When a wing is pushed home on its main tongue, pins at its root must stop it from twisting and from swinging fore and aft. There are two to a wing, 300 mm apart; 160 a year are needed.

Datum: the inboard face of the wing's root rib, measured inboard.

- The root rib is aluminium, 8 mm thick, with an 11 mm hole. The pin stays in it. Its place is set in a jig and may be up to 0.5 mm off the hole's centre.
- The centre wing's end rib is aluminium too, from 8.5 to 20.5 mm at the front pin and from 9.3 to 21.3 mm at the rear one, as the wing slopes up; each has a 12.3 mm hole. The pin must find this hole while the wing is slid on by hand.
- An M5 screw crosses that hole, at 14.5 mm for the front pin and 15.3 mm for the rear one, and must lock the pin lengthways.
- Estimated ultimate loads: 2.2 kN across the pin and 2.3 kN along it.
- Rain; the wing comes off regularly.

This is a round part that slides in and out of aluminium in the wet, so I turn it from 303 stainless bar and passivate it.

A 10 mm spigot floats in the 11 mm hole, which gives the 0.5 mm that the jig needs. An M6 thread in its end lets a screw and washer pull the 18 mm shoulder onto the rib, and glue fixes the position. The side load bends the joint with 2.2 kN x 11 mm = 24 N m. About 8 kN of clamp, less the 2.3 kN along the pin, still resists 51 N m on the shoulder's 9 mm radius before it tips.

The shank is 11.9 mm, but only to 13 mm from the rib, so just 4.5 mm of the front pin's and 3.7 mm of the rear pin's fits the end rib's hole. A longer fit would jam if the two pins were slightly out of line. Beyond that it tapers to 8 mm at its end, 30 mm out, as a lead-in.

The turned pin has no cross hole for the M5 locking screw. A 6.5 mm hole at 14.9 mm would suit both the front and the rear pin, with room for small errors. But that room is also 1.5 mm of play lengthways, which doesn't lock the pin and lets the wing swing fore and aft. So the hole is drilled 5.2 mm in the jig instead, once the glue has set, on each screw's own line: at 14.5 mm in the front pin and 15.3 mm in the rear one. That leaves 0.2 mm of play. The model below is the pin as turned, before this hole is drilled.

The model, in build123d:

```python
"""Drag pin."""

from build123d import *

UP = (0, 0, 1)
CUT = Mode.SUBTRACT
PITCH = {3: 0.5, 4: 0.7, 5: 0.8, 6: 1, 8: 1.25}
RUN_OUT = 2  # pitches of tap drill under a blind thread
WING_ROOT_T = 8
DRAG_PIN_D = 12
DRAG_SPIGOT_D = 10
DRAG_LAND = 13
DRAG_PIN = [
    (0, 0.5 - WING_ROOT_T), (DRAG_SPIGOT_D / 2, 0.5 - WING_ROOT_T), (DRAG_SPIGOT_D / 2, 0), (9, 0), (9, 2), (DRAG_PIN_D / 2 - 0.05, 2), (DRAG_PIN_D / 2 - 0.05, DRAG_LAND), (5.4, 26), (4, 30), (0, 30)]


def peg(diameter, at, along, length, mode=Mode.ADD):
    add(Solid.make_cylinder(diameter / 2, length, Plane(at, z_dir=along)), mode=mode)


def bore(diameter, at, along=UP, depth=None):
    """A hole from a point, or right through it."""
    if depth:
        peg(diameter, at, along, depth, CUT)
    else:
        peg(diameter, Vector(at) - Vector(along).normalized() * 400, along, 800, CUT)


def turned(profile, mode=Mode.ADD, at=Location()):
    """A profile of radii and heights, turned about z."""
    add(at * Solid.revolve(Face(Wire.make_polygon([(r, 0, z) for r, z in profile])), 360, Axis.Z), mode=mode)


def tapped(d, at, along, depth, male=False, pitch=None):
    return {"male": male, "d": d, "pitch": pitch or PITCH[d], "from": list(Vector(at)), "to": list(Vector(at) + Vector(along) * depth)}


def tap_holes(threads, run_out=0):
    """Threads at their major diameter; the tap drill goes `run_out` pitches further."""
    for thread in threads:
        run = Vector(thread["to"]) - Vector(thread["from"])
        bore(thread["d"], thread["from"], run, run.length)
        if run_out:
            bore(thread["d"] - thread["pitch"], thread["from"], run, run.length + run_out * thread["pitch"])


DRAG_PIN_THREADS = [tapped(6, (0, 0, DRAG_PIN[0][1]), UP, 12)]

with BuildPart() as part:
    turned(DRAG_PIN)  # the locking screw's 5.2 mm cross hole is drilled in the jig, once the pin is glued
    tap_holes(DRAG_PIN_THREADS, RUN_OUT)

result = part.part
```
